This is the lower half of a slide-in battery's case for a drone, to be welded to an upper half round its cells. 60,000 a year; handled, carried and dropped by users.

Datum: middle of the front face at the weld seam; y toward the tail, z up, mm.
- Bay: 40.2 wide, floor at z -15.5. The case must be 92 long.
- Upper half at the seam: 39.6 wide, corners R2 in front and R5 behind, wall 1.1. It has a rebate 0.45 deep inside its rim.
- Cells: 128 g, 36.4 wide, y 7 to 83, from z -14.3 up past the seam. They swell upward, and are glued to this half's floor.
- Socket: 14 x 5.6, centred on the front face, reaching y 5.7.
- Circuit board: 35 x 17 x 1, upright across the case, centred on the seam, y 85.2 to 86.2. It drops in from above.
- On the tail's seam line: USB-C at x -9.2, a 3.8 mm button at x 0, and lights at x 4.6, 7.2, 9.8 and 12.4. The button must not be pressed by accident.

The bay and the cells leave 1.2 mm for the floor. With 0.1 mm free for sliding in, the walls are 1.1 mm all round. ABS welds well and takes drops. The tray is injection moulded with 0.7° of draft. Its outer lower edges are R1.7 and the inner ones R0.6, so the wall stays even round the corner.

The cells rest flat on the floor, glued over their whole underside, and it is this glue that must keep a drop from driving them into the socket. A 1 m fall stopped in 2 mm is 500 g, or 630 N on 128 g. Over 32 x 75 mm that is 0.26 MPa, so the glue must be good for 0.5 MPa in shear. A cross rib at y 5.85 to 6.85 stands between socket and cells, with up to 0.15 mm to each. It only keeps them apart in assembly: 14.3 mm high, 15 wide and 1.27 thick at its root, it breaks at about 23 N spread over its height.

Two slotted guides take the board from above. Their slots are 1.3 mm wide at the seam and 1.16 at the foot, for a 1 mm board. At the foot they leave 35.06 mm across, so the board's 35 mm must be ordered with +0/-0.2.

The socket, USB-C port, button and lights all lie on the seam, so this half needs only half of each opening and no side slide. Half a ring stands 1 mm proud round the button as a guard. Along the rim, a tongue 0.4 mm high enters the upper half's rebate and lines both up for welding.

Cut by the full round holes, the tongue would close in over them, by 0.14 mm a side at the lights and 0.04 at the button, and catch on the core. So it is left out straight up there, 1.4 and 4.2 mm wide, which is 0.05 clear of each edge. The land outside the tongue is 0.65 mm wide. Flat, it would melt unevenly in ultrasonic welding, so an energy director runs along it: a bead 0.25 mm high, 0.5 wide at its foot and 0.05 at its tip, which stops at the openings too. Before the bead melts, the tongue is already 0.15 mm deep in the rebate.

The model, in CadQuery:

```python
"""Battery lower case."""

import math
import cadquery as cq

WALL, THIN = 1.2, 1.1
BLEND, ROOT_BLEND = WALL / 2, WALL / 4  # radii of the inside corners: between walls, and at the roots of ribs and bosses
BOARD_T = 1.0
CASE_X = 19.8
CASE_L = 92
CASE_DOWN = 15.4
CASE_WALL = THIN
GAUGE_Y = 86.2
GAUGE_SIZE = (35, 17)
USB_X = -9.2
LAMP_XS = (4.6, 7.2, 9.8, 12.4)


def taper(height, degrees):
    return abs(height) * math.tan(math.radians(degrees))


def case_outline(z, inset=0.0):
    """The closed outline of the case at the level z, moved inward by inset."""
    x, y0, y1 = CASE_X - inset, inset, CASE_L - inset
    r0, r1 = 2 - inset, 5 - inset
    return (
        cq.Workplane("XY", origin=(0, 0, z))
        .moveTo(r0 - x, y0)
        .lineTo(x - r0, y0)
        .tangentArcPoint((x, y0 + r0), relative=False)
        .lineTo(x, y1 - r1)
        .tangentArcPoint((x - r1, y1), relative=False)
        .lineTo(r1 - x, y1)
        .tangentArcPoint((-x, y1 - r1), relative=False)
        .lineTo(-x, y0 + r0)
        .tangentArcPoint((r0 - x, y0), relative=False)
        .close()
    )


def case_stack(*levels):
    """A ruled loft of the case outline through levels (z, inset)."""
    wires = [case_outline(z, inset).val() for z, inset in sorted(levels)]
    return cq.Workplane(obj=cq.Solid.makeLoft(wires, True))


def block_stack(x0, x1, y0, y1, *levels):
    """A ruled loft of a rectangle through levels (z, inset)."""
    wires = [
        cq.Workplane("XY", origin=((x0 + x1) / 2, (y0 + y1) / 2, z))
        .rect(x1 - x0 - 2 * inset, y1 - y0 - 2 * inset)
        .val()
        for z, inset in sorted(levels)
    ]
    return cq.Workplane(obj=cq.Solid.makeLoft(wires, True))


def rib(x0, x1, y0, y1, root, tip, draft):
    """Has its outline at the tip, and widens toward the root."""
    return block_stack(x0, x1, y0, y1, (root, -taper(tip - root, draft)), (tip, 0))


SOCKET_SIZE = (14, 5.6)
BUTTON_D = 3.8
GUARD_D = 6.0
GUARD_H = 1.0

depth = -CASE_DOWN
floor = depth + CASE_WALL
(x, z), front, back = (size / 2 for size in GAUGE_SIZE), GAUGE_Y - BOARD_T - 0.15, GAUGE_Y + 0.15

part = (
    case_stack((0, 0), (depth, taper(depth, 0.7)))
    .faces("<Z")
    .edges()
    .fillet(BLEND + CASE_WALL)
)
guard = (
    cq.Workplane("XZ", origin=(0, CASE_L + GUARD_H, 0))
    .moveTo(-GUARD_D / 2, 0)
    .threePointArc((0, -GUARD_D / 2), (GUARD_D / 2, 0))
    .close()
    .extrude(GUARD_H + 0.5)
)
part = part.union(guard).cut(
    case_stack((1, CASE_WALL), (floor, CASE_WALL + taper(floor, 0.7)))
)

# slotted guides of the gauge board, and a rib between socket and pack
guide = rib(x - 1.2, CASE_X - 0.8, front - THIN, back + THIN, floor - 0.1, 0, 0.55)
part = part.union(guide).union(guide.mirror("YZ"))
part = (
    part.edges()
    .filter(
        lambda e: 18 < abs(e.Center().x) < 19
        and front - 2 < e.Center().y < back + 2
        and -8 < e.Center().z < -6
    )
    .fillet(BLEND + 0.2)
)
part = part.edges(
    cq.selectors.BoxSelector((-CASE_X, 0, floor - 0.01), (CASE_X, CASE_L, floor + 0.01))
).fillet(BLEND)
slot = block_stack(
    x - 2, x + 0.1, front, back,
    (1, -taper(2, 0.55)), (-(z + 0.05), taper(z - 1, 0.55)),
)
part = part.cut(slot).cut(slot.mirror("YZ"))
part = (
    part.union(rib(-7.4, 7.4, 5.85, 6.85, floor, 0, 0.55))
    .edges(cq.selectors.BoxSelector((-8, 5, floor - 0.01), (8, 8, floor + 0.01)))
    .fillet(ROOT_BLEND)
)

# the welded seam is stepped: a tongue on the lower case, a rebate in the upper
# the tongue, and outside it the energy director, leave gaps over the round openings, where they would catch on the core
gaps = (
    cq.Workplane("XY", origin=(0, CASE_L - 0.5, 0))
    .box(BUTTON_D + 0.4, 3, 2)
    .pushPoints([(lamp, 0) for lamp in LAMP_XS])
    .box(1.4, 3, 2)
)
tongue = (
    case_outline(0, CASE_WALL - 0.45)
    .extrude(0.4)
    .cut(case_outline(-1, CASE_WALL + 0.02).extrude(2))
    .cut(gaps)
)
director = (
    case_stack((0, 0.075), (0.25, 0.3))
    .cut(case_stack((-0.25, 0.8), (0.5, 0.125)))
    .cut(gaps)
)
part = part.union(tongue).union(director)

# Openings on the seam: the socket in front; USB-C, button and four lights behind.
socket = (
    cq.Workplane("XZ", origin=(0, 1.6, 0))
    .rect(SOCKET_SIZE[0] + 0.1, SOCKET_SIZE[1] + 0.1)
    .extrude(2.2)
)
usb = (
    cq.Workplane("XZ", origin=(USB_X, CASE_L + 0.6, 0))
    .rect(9.6, 4.9)
    .extrude(2.6)
    .edges("|Y")
    .fillet(0.8)
)
button = (
    cq.Workplane("XZ", origin=(0, CASE_L + 0.6 + GUARD_H, 0))
    .circle((BUTTON_D + 0.3) / 2)
    .extrude(GUARD_H + 2.2)
)
lamps = (
    cq.Workplane("XZ", origin=(0, CASE_L + 0.6, 0))
    .pushPoints([(lamp, 0) for lamp in LAMP_XS])
    .circle(1.3 / 2)
    .extrude(2.6)
)

result = part.cut(socket).cut(usb).cut(button).cut(lamps)
```
